This level valve carries each dose from a dispenser's pump to its removable spout arm, and closes at both ends: a 5 mm ball stops backflow, and a second stops the outlet when the arm is off. Distances run outward from the 9 mm rim of the 118° cone in the pump body where it seals: the port is tapped M10x1 from 2 to 9.5 mm, a cover with a 10.4 mm hole ends near 19.6 mm, and the arm's socket, starting at 24.3 mm, seals with a 9.8 mm land from 29.5 to 31.5 mm. A blade in the arm holds the outer ball's centre at 26.5 mm, a 4.8 mm spring of 0.28 N keeps the balls' centres 11.2 mm apart, and an 8 mm ring, 3 mm long, pressed in flush at 31.5 mm is the outer ball's seat; expect 1 bar, bleach, ethanol, 121 °C and 20,000 a year.

Lying level, the inner ball can't close by weight, so the spring has to do it. The seat is a 90° cone that the ball touches on a 3.5 mm circle: 0.28 N on 9.8 mm² opens at about 0.3 bar. It lies 15 mm out, which gives the spring its working length.

PFA bears the liquids and the autoclave. The mould parts through the collar's corners, and end cores form both cones and the spigot for the arm, so no seam crosses a seal.

Four ribs guide balls and spring. They stand 5.1 mm apart at the seat and open slightly outward for draft. Liquid passes between them through nearly 10 mm², more than the inlet passage offers.

The first 3.5 mm is plain, to clear the incomplete end of the tapped thread. A 15 mm hexagon, 2.7 mm thick, fits between cover and arm and touches neither, so the inner cone takes the tightening. The spigot is 10 mm wide, 0.2 mm tight in the arm's land.

CAD program (CadQuery, mm):

```python
"""Discharge valve. Origin at the rim of the cone that seals in the block."""

from math import cos, radians, sin, tan
import cadquery as cq

DRAFT = tan(radians(0.5))  # least draft, mm per mm
PORT_D = 10
STUB_X = 16
FINE = 1
OUTLET_X = 6.5
PORT_THREAD = 7.5
DRILL_POINT = tan(radians(31))  # the discharge valve seals on the port's 118 degree cone
CHAMBER_D = 6.4
PASSAGE_D = 3
INSERT_D = 7.8
INSERT_L = 3
OUTLET_L, OUTLET_SEAT, OUTLET_HEX, COLLAR_X, COLLAR_T = 31.5, 15, 15, 27.9, 2.7
GUIDE_D, GUIDES = 5.2, 4  # ribs round the spring and its two balls
OUTLET_NOSE = STUB_X - OUTLET_X - PORT_THREAD + 1.5 * FINE  # plain end that clears the tap's lead


def hexagon(flats, height):
    """A spanner hexagon with broken corners, open in the middle."""
    corner_r = flats / 2 / cos(radians(30))
    corners = [(corner_r * cos(radians(a)), corner_r * sin(radians(a))) for a in range(30, 390, 60)]
    ring = cq.Workplane("XY").circle(0.545 * flats).circle(INSERT_D / 2 + 0.5).extrude(height)
    return ring.intersect(cq.Workplane("XY").polyline(corners).close().extrude(height))


r, nose_r, passage_r, mouth = PORT_D / 2, (PORT_D - FINE) / 2 - 0.15, PASSAGE_D / 2, OUTLET_L - INSERT_L

body = (
    cq.Workplane("XZ")
    .polyline([
        (passage_r, -(nose_r + 0.15 - passage_r) * DRILL_POINT),
        (nose_r, -0.15 * DRILL_POINT),
        (nose_r, OUTLET_NOSE),
        (r, OUTLET_NOSE),
        (r, OUTLET_L - 1),
        (r - 0.3, OUTLET_L),
        (INSERT_D / 2, OUTLET_L),
        (INSERT_D / 2, mouth),
        (CHAMBER_D / 2 + (mouth - OUTLET_SEAT) * DRAFT, mouth),
        (CHAMBER_D / 2, OUTLET_SEAT),
        (passage_r - 0.15, OUTLET_SEAT - CHAMBER_D / 2 + passage_r - 0.15),
    ])
    .close()
    .revolve(360, (0, 0), (0, 1))
)

guides = (
    cq.Workplane("XY", origin=(0, 0, OUTLET_SEAT - 1))
    .polarArray(GUIDE_D / 2 - 0.05 + 1.2 / 2, 0, 360, GUIDES)
    .rect(1.2, 1.1)
    .extrude(mouth - OUTLET_SEAT + 1, taper=0.5)
)

collar = hexagon(OUTLET_HEX, COLLAR_T).translate((0, 0, COLLAR_X - OUTLET_X))

result = body.union(guides).union(collar)
```
